- Outer body of a 250 V relay socket; 500,000 a year, V-0, closed cabinet.
- Datum: middle of the mounting face, z up. "Turned" repeats an item at 180°.
- Relay sits at z 30 and pulls 80 N. Blades 2.6 x 0.5 (thin in x): x −9.1, −5, 1.3 at y ±2.2, ±6.6; x 7.65 at y ±6.6.
- Contact at each blade: 4.7 long, top z 28.5; its stem stands toward −x in the first row, +x elsewhere.
- Terminals: M3 nuts 5.5 square under 0.5 strip, washers 5.4 square. Strip faces: z 22.4 at x ±20.2, y ±3.45, ±10.35; z 11.3 at x 29, y −10.35, ±3.45, turned. 0.6 N m; 40 N upward.
- Base snaps in from below: arms at (11.2, −12.6), turned, with eyes 3.2 wide, top about z 23.7.
- Panel screws M4, heads 7: (29.5, 11), turned.
- Or a 35 mm DIN rail, along y, in a channel up to z 3.4. Its slider, 17 wide about y −3.45, z 0.1 to 3.25, comes out at the +x end; the shell stops its pull at 2.4, in a slider pocket 4.4 wide, x 30.6 to 35, floor z 1.65.
- Inner plate over the base: 48 x 26.5, z 12 to 13.2.
- Hold-down clips for the relay hook under bars at (7.5, 12.7), turned.

The screws' torque and the V-0 rating lead to PA6-GF30 V0, injection moulded with a straight pull and 0.5 degree draft.

Each contact stands in its own cell under a 1.4 mm roof, which takes the pull when the relay is drawn. Blade slots narrow from 1.5 to 1.1 mm to lead the blades in.

Each nut has a 5.65 mm pocket, so it can't turn. Lugs 0.45 mm thick cover its four corners against the tug: 10 N / (2 x 1.3 x 0.45) = 8.5 MPa. Barriers, 0.8 mm at their thinnest, part the bays and stop the square washers from turning. The bay floors lie 0.05 mm below the strip faces, out of the clamp.

Two catches at z 23.5 hold the base's arms. Windows above them let the cavity form the latching faces, with no side core. The feet are 2 mm thick around the panel screws, with the body cut back for the heads.

CAD program (CadQuery, mm):

```python
"""Shell."""

from math import radians, tan
import cadquery as cq

DRAFT, BLEND = 0.5, 0.4
LENGTH, WIDTH, TOP = 70.5, 29, 27.6
DECK_L, DECK_W, DECK = 28, 21, 30
STEP_X, STEP_Z, CHAMFER = 27, 16.5, 1.5
PITCH, BAY_W = 6.9, 6.1
BAYS = [PITCH * (k - 1.5) for k in range(4)]
UPPER_X, UPPER_PAD, UPPER_BACK = 20.2, 22.4, 16.6
LOWER_X, LOWER_PAD, LOWER_BACK = 29, 11.3, 25
TIERS = (UPPER_X, UPPER_PAD, UPPER_BACK, BAYS), (LOWER_X, LOWER_PAD, LOWER_BACK, BAYS[:3])
FRONT, LEDGE = 33.7, 7.3
FOOT_Y, FOOT_H, FOOT_T, FOOT_R = PITCH + 0.4, 6.5, 2, 1
FIXING, FIXING_SLOT = (59 / 2, 22 / 2), (4.8, 4.2)  # two M4 panel screws with heads of 7
FOOT_WINDOW = (33, 34.2), (10.6, 13.4)
ANCHOR_X, ANCHOR_L, ANCHOR_GAP, ANCHOR_EYE = 7.5, 6.8, 4.6, 2.6  # for hold-down clips
ANCHOR_SLOT, ANCHOR_BAR, ANCHOR_Z = (11.2, 12.2), 13.2, 22.7
CATCH_X, CATCH_WINDOW = 11.8, (4.2, (-13.4, -12.1))
HOLE_X, HOLE_D, HOLE_Z = 7.2, 3.4, 22
ROWS = [-9.1 + offset for offset in (0, 4.1, 10.4, 16.75)]
COLUMNS = [4.4 * (k - 1.5) for k in range(4)]
BLADES = [COLUMNS, COLUMNS, COLUMNS, COLUMNS[::3]]
SLOT_L, SLOT_W = 3, (1.5, 1.1)  # a slot narrows to lead its blade between the leaves
RAIL_X = 35.5 / 2
RAIL_Z = 3.4
WALL = 1.2
PLAY = 0.1
FIT = 0.2
LEAD = 0.2
ROOM_X, ROOM_Y, ROOM_STEP, ROOM_FOOT = 34.3, 13.55, 24.3, 6.5
FLOOR = RAIL_Z + WALL
PLATE_Z = 12
PLATE_TOP = PLATE_Z + WALL
CELL_U, CELL_W, CELL_Z = (-1.55, 3.9), 3.4, (17.2, 28.6)  # U runs from a blade toward its conductor's stem
CELLS_Y, STEM_SLOT_U, STEM_SLOT_Y = 9.5, (2.3, CELL_U[1]), (8.7, 10.2, 10.2)
POCKET = 5.65
LUG_RELIEF = 0.05
LANE = 3  # where the second row's links cross the first row's stems, conductors and walls take turns at this pitch
CROSS_X, SPINE_X, SPINE_W, SPINE_Z = (-14.8, -7.6), -20, 1.25, 5.7
CATCH_Y = 12.35
CATCH_Z = 23.5
CATCH_W = 2.8
CATCH_H = 2.8
CATCH_SLOPE = 10
ARM_X = 11.2
STOP_X, STOP_W, STOP_Z = (33, 34.8), 4, 1.85  # the tooth that ends the slider's pull
STRIP = 0.5
BEND_R = 1
LINK_W = 2.9
PAD_W = 5.4
PAD_END = 2.7
PAD_SIDE = PAD_END - (PAD_W - LINK_W) / 2  # a pad's corners are cut off for the lugs that hold its nut down
CROSSING = (1.5, 1.9), (4.5, 2), (7.5, 2), (10.65, 2.2)  # offsets and widths of the conductors there, between the walls
SLIDER_Y = BAYS[1]
RUN = 0.2
TAB_Y = 8.5


def span(middle, size):
    return middle - size / 2, middle + size / 2


def both_sides(offset):
    return offset, -offset


def both_ends(points):
    """The points, and the same points turned to the other end"""
    return [(end * x, end * y) for end in (1, -1) for x, y in points]


def lean(height):
    return height * tan(radians(DRAFT))


def drafted(plan, z, lead=0):
    """Extrudes a plan from height z[0] up or down to z[1], narrowing by the draft; lead chamfers that end."""
    prism = plan.extrude(abs(z[1] - z[0]), taper=DRAFT)
    if lead:
        prism = prism.faces(">Z").edges().chamfer(lead)
    if z[1] < z[0]:
        prism = prism.mirror("XY")
    return prism.translate((0, 0, z[0]))


def block(x, y, z, ends=1, across=(0,), lead=0):
    """A drafted block over the spans x and y, at each offset across; ends=2 repeats it, turned, at the other end."""
    points = [(sum(x) / 2, sum(y) / 2 + offset) for offset in across]
    if ends == 2:
        points = both_ends(points)
    plan = cq.Workplane("XY").pushPoints(points).rect(abs(x[1] - x[0]), abs(y[1] - y[0]))
    return drafted(plan, z, lead)


def stem_side(row):
    return 1 if row else -1


def cell(row, reach=CELL_U):
    return sorted(ROWS[row] + stem_side(row) * u for u in reach)


def catch_top(y):
    """A catch's face rises toward the wall, so that an arm on the short side still draws itself over it."""
    return y, CATCH_Z + (y - CATCH_Y) * tan(radians(CATCH_SLOPE))


def catches():
    """Ramped catches for the eyes of the base's arms"""
    profile = [catch_top(CATCH_Y), (CATCH_Y, CATCH_Z - 0.6), (ROOM_Y, CATCH_Z - CATCH_H), catch_top(ROOM_Y)]
    catch = (
        cq.Workplane("YZ", origin=(ARM_X - CATCH_W / 2, 0, 0))
        .polyline([(-y, z) for y, z in profile])
        .close()
        .extrude(CATCH_W)
    )
    return catch.union(catch.rotate((0, 0, 0), (0, 0, 1), 180))


def top_openings():
    """Windows over the two catches, and the slot and recess of each clip anchor."""
    openings = block(span(CATCH_X, CATCH_WINDOW[0]), CATCH_WINDOW[1], (TOP, CATCH_Z), 2)
    for y in ANCHOR_SLOT, (ANCHOR_BAR, WIDTH):
        openings = openings.union(block(span(ANCHOR_X, ANCHOR_GAP), y, (DECK, ANCHOR_Z), 2))
    return openings


def shell_hollow():
    """The room in the shell, open below"""
    inside, ceiling = (-ROOM_Y, ROOM_Y), TOP - WALL
    hollow = (
        block(span(0, 2 * (UPPER_BACK - 1)), inside, (0, ceiling))
        .union(block(span(0, 2 * ROOM_STEP), inside, (0, PLATE_TOP)))
        .union(block((RAIL_X, ROOM_X), (-ROOM_Y, ROOM_FOOT), (0, FLOOR), ends=2))
        .union(block((LOWER_X, ROOM_X), span(0, POCKET), (0, LEDGE - WALL), ends=2, across=BAYS[:3]))
    )
    # A square pocket for each nut, lugs over the nut's four corners, and a slot behind for the conductor
    for x, pad, back, bays in TIERS:
        pocket, neck = (size + 2 * lean(pad) for size in (POCKET, LINK_W + FIT))
        hollow = hollow.union(block(span(x, pocket), span(0, pocket), (0, pad), ends=2, across=bays))
        opening = cq.Workplane("XY").polygon(4, PAD_W + 2 * (PAD_SIDE + FIT)).extrude(-STRIP)
        lugs = cq.Workplane("XY").rect(pocket, pocket).extrude(-STRIP).cut(opening)
        for lug_x, lug_y in both_ends([(x, y) for y in bays]):
            hollow = hollow.cut(lugs.translate((lug_x, lug_y, pad)))
        hollow = hollow.union(block((back - 2, x), span(0, neck), (0, pad), ends=2, across=bays))
    hollow = hollow.union(
        block((-UPPER_X, CROSS_X[0]), span(0, LANE - FIT), (0, UPPER_PAD - BEND_R - STRIP), across=both_sides(CROSSING[1][0]))
    )
    # Boxes for the hold-down clips, and the eyes under their bars
    hollow = hollow.cut(block(span(ANCHOR_X, ANCHOR_L), (CELLS_Y - 1, WIDTH), (ceiling, ANCHOR_Z - 1.5), 2))
    hollow = hollow.union(block(span(ANCHOR_X, ANCHOR_EYE), (ANCHOR_SLOT[1] - 0.4, ROOM_Y), (0, TOP - 0.2), ends=2))
    # The block of contact cells, cored between the last row's two round the boss of the round hole
    boss = cq.Workplane("XY").moveTo(HOLE_X, 0).circle(HOLE_D / 2 + 1)
    hollow = (
        hollow.cut(block((cell(0)[0] - WALL, cell(3)[1] + WALL), span(0, 2 * CELLS_Y), (ceiling, CELL_Z[0])))
        .union(block((cell(3)[0], DECK_L / 2 - 1), span(0, 2 * COLUMNS[2] + CELL_W), CELL_Z))
        .cut(drafted(boss, (DECK, HOLE_Z - WALL)))
    )
    # A walled cell for each contact; the outer stems of three rows lean out through slots
    for row, columns in enumerate(BLADES):
        hollow = hollow.union(block(cell(row), span(0, CELL_W), CELL_Z, across=columns))
    for row, reach in enumerate(STEM_SLOT_Y):
        hollow = hollow.union(
            block(
                cell(row, STEM_SLOT_U),
                span(0, reach - COLUMNS[3]),
                (CELL_Z[0], ceiling),
                across=both_sides((reach + COLUMNS[3]) / 2),
            )
        )
    # A spine along the middle, which reaches down between the first row's two middle stems
    hollow = hollow.cut(block(span(0, 2 * UPPER_BACK), span(0, SPINE_W), (CELL_Z[1], PLATE_TOP)))
    hollow = hollow.cut(block((SPINE_X, CROSS_X[1]), span(0, SPINE_W), (CELL_Z[1], SPINE_Z), lead=LEAD))
    hollow = hollow.cut(catches()).cut(top_openings())
    # Cored feet, rail channel, and the slider's opening with its stop
    return (
        hollow.union(block((LOWER_BACK + 0.3, ROOM_X), (FOOT_Y + 0.2, ROOM_Y), (0, FOOT_H - FOOT_T), ends=2))
        .union(block(span(0, 2 * RAIL_X), span(0, WIDTH + 4), (0, RAIL_Z)))
        .union(block((LOWER_X, LENGTH / 2 + 2), span(SLIDER_Y, 2 * (TAB_Y + RUN)), (0, RAIL_Z + PLAY)))
        .cut(block(STOP_X, span(SLIDER_Y, STOP_W), (LEDGE - WALL, STOP_Z)))
    )


hollow = shell_hollow()
plan = cq.Sketch().rect(LENGTH, WIDTH).vertices(">XY or <XY").fillet(FOOT_R)
shell = drafted(cq.Workplane("XY").placeSketch(plan), (0, TOP))
# Lower tiers and feet
shell = (
    shell.cut(block((STEP_X, LENGTH), (-WIDTH, WIDTH), (TOP, STEP_Z), 2))
    .cut(block((LOWER_BACK, LENGTH), (FOOT_Y, WIDTH), (TOP, FOOT_H), 2))
    .cut(block((STEP_X + lean(TOP - STEP_Z), LENGTH), (FOOT_Y, WIDTH), (STEP_Z, FOOT_H), 2))  # room for the panel screw's head
)
shell = (
    shell.edges("|Y")
    .filter(lambda e: abs(e.Center().z - TOP) < 0.01 or (e.Center().z > FOOT_H + 1 and abs(e.Center().x) > FRONT))
    .chamfer(CHAMFER)
)
# Deck and clip anchors
deck = cq.Sketch().rect(DECK_L, DECK_W).vertices().fillet(BLEND)
shell = (
    shell.union(drafted(cq.Workplane("XY").placeSketch(deck), (TOP, DECK)))
    .union(block(span(ANCHOR_X, ANCHOR_L), (0, WIDTH / 2 - lean(TOP)), (TOP, DECK), ends=2))
    .cut(top_openings())
    .union(catches())
)
# Terminal bays between barriers; their floors lie just below the pads, clear of the clamp
for _, pad, back, bays in TIERS:
    shell = shell.cut(block((back, LENGTH), span(0, BAY_W), (TOP, pad - LUG_RELIEF), 2, bays))
shell = shell.cut(block((FRONT, LENGTH), span(0, BAY_W), (TOP, LEDGE), 2, BAYS[:3]))
shell = shell.cut(hollow)
# Blade slots and round hole
for row, columns in zip(ROWS, BLADES):
    mouth, throat = (span(row, width) for width in SLOT_W)
    profile = [(x, CELL_Z[1]) for x in throat] + [(x, DECK) for x in mouth[::-1]]
    for y in columns:
        slot = cq.Workplane("XZ", origin=(0, y + SLOT_L / 2, 0)).polyline(profile).close().extrude(SLOT_L)
        shell = shell.cut(slot)
hole = cq.Workplane("XY").moveTo(HOLE_X, 0).circle(HOLE_D / 2)
shell = shell.cut(drafted(hole, (DECK, HOLE_Z)))
# Fixing holes and windows in the feet
fixings = (
    cq.Workplane("XY", origin=(0, 0, FOOT_H))
    .pushPoints(both_ends([FIXING]))
    .slot2D(*FIXING_SLOT)
    .extrude(-FOOT_T)
)
shell = shell.cut(fixings).cut(block(*FOOT_WINDOW, (FOOT_H, FOOT_H - FOOT_T), 2))

result = shell
```
